Two 30 × 55 × 13 ball bearings guide the upright stem of a field robot's caster, and this part keeps their inner rings 75 mm apart. It slips over the 30 mm stem, which is structural steel, and an M20 nut clamps bearing, spacer and bearing against a shoulder. The inner rings are 38 mm outside, have 1 mm chamfers at the bore, and ask for an abutment of at least 34.6 mm. Around it stands a fixed sleeve with a 49 mm bore. Some damp gets in. Production takes 50 a year.

The part passes the nut's clamp force from one inner ring to the other and must touch nothing that stands still. A turned tube does that, with both ends faced square so the rings don't tilt.

I choose an outside of 36 mm: above the 34.6 the bearing asks for, within the 38 of the inner ring, and 6.5 mm clear of the fixed sleeve. The bore is 30.2, so it slides over the stem without locating on it. The length is 75.

After the chamfers the ring touches from 32 to 35 mm diameter, about 158 mm². Each 10 kN of nut force puts 63 MPa on that face. Stainless 303 yields from about 190 MPa, which 30 kN would reach, and an M20 nut at its usual torque pulls harder than that. So the nut is tightened to 40 N m beyond its own drag, which gives about 10 kN (40 N m / (0.2 × 0.020 m)). The 303 bears this and turns cleanly. It doesn't rust, but the steel stem inside it can, so the stem is greased before the spacer goes on.

CAD program (CadQuery, mm):

```python
"""Stem spacer."""

import cadquery as cq

BEARING_BORE = 30
BEARING_W = 13
COLLAR_D = 36
SWIVEL_H = 110
SWIVEL_LIP = 9
STEM_SPACER_L = SWIVEL_H - SWIVEL_LIP - 2 * BEARING_W

edge = 0.5

outer = COLLAR_D
bore = BEARING_BORE + 0.2
length = STEM_SPACER_L

result = (
    cq.Workplane("XY")
    .circle(outer / 2)
    .circle(bore / 2)
    .extrude(length)
    .faces("<Z or >Z")
    .edges()
    .chamfer(edge)
)
```
